Background: a desk's upper section is held down on two pedestals. Inside each pedestal, along the top of either side, a piece is needed that keeps the top drawer from tipping and gives the upper section something to hold to.

- The side frame is 920 mm deep. Its stiles have housings 4 mm deep and 30.1 mm high, open at the top, from 42 mm inside the front and rear faces. The rail between them has a matching rebate.
- The drawer's opening ends 22 mm below the pedestal's top.
- The drawer's side is 10 mm thick and runs 0.75 mm from the stiles' inner faces. It must be guided between the stiles too.
- A 4 mm wood screw comes down halfway along, 20 mm from the stile's inner face, and reaches 18 mm into the piece. It may pull with 160 N.
- An open, full drawer pushes up with about 110 N.
- Yearly need: 480.

One strip can do both jobs if it is wide enough for the screw to miss the drawer. The drawer's side ends 10.75 mm from the stile, and the screw's pilot hole begins at 18.6 mm, so it opens nearly 8 mm clear of the rubbing track. I carry the ledge out to 32 mm, which leaves 12 mm of wood beyond the screw's centre against splitting.

The section is an L. The ledge is 22 mm high and 36 mm wide, with 4 mm of that in the housings. An 8 mm lip, 4 mm thick, hangs below it flush with the stiles and guides the drawer's side where the panels lie further back.

It is pine, sawn and rebated in one straight pass, 829 mm long so that it stops short of the housings' rounded corners. Glue along the whole rail spreads the screw's pull. The 2.8 mm pilot hole goes right through the ledge. The sliding face is waxed.

CAD program (CadQuery, mm):

```python
"""Top runner, drawn upside down: Y runs down from the pedestal's top, Z inward from the floor of the housings."""

import cadquery as cq

DEPTH = 920
STOCK = 22  # thickness of the planed frame timber; all pine is dried to 9 % moisture
FLOAT = 0.5
FRONT_RAIL_W = 45
RUNNER_H, HOUSING_D = 30, 4  # L section: its upstand lies flush with the stiles and guides the drawer
FIXING_LEDGE = 32
FIXING_IN = 20
FIXING_PILOT = 2.8
RUNNER_L = DEPTH - 2 * (FRONT_RAIL_W + FLOAT)


def runner(ledge):
    return (
        cq.Workplane("YZ")
        .polyline(
            [
                (0, 0),
                (RUNNER_H, 0),
                (RUNNER_H, HOUSING_D),
                (STOCK, HOUSING_D),
                (STOCK, HOUSING_D + ledge),
                (0, HOUSING_D + ledge),
            ]
        )
        .close()
        .extrude(RUNNER_L / 2, both=True)
    )


# the top drawer's kicker, to which the upper section is screwed
strip = (
    runner(FIXING_LEDGE)
    .faces("<Y")
    .workplane(origin=(0, 0, HOUSING_D + FIXING_IN))
    .hole(FIXING_PILOT)
)

result = strip
```
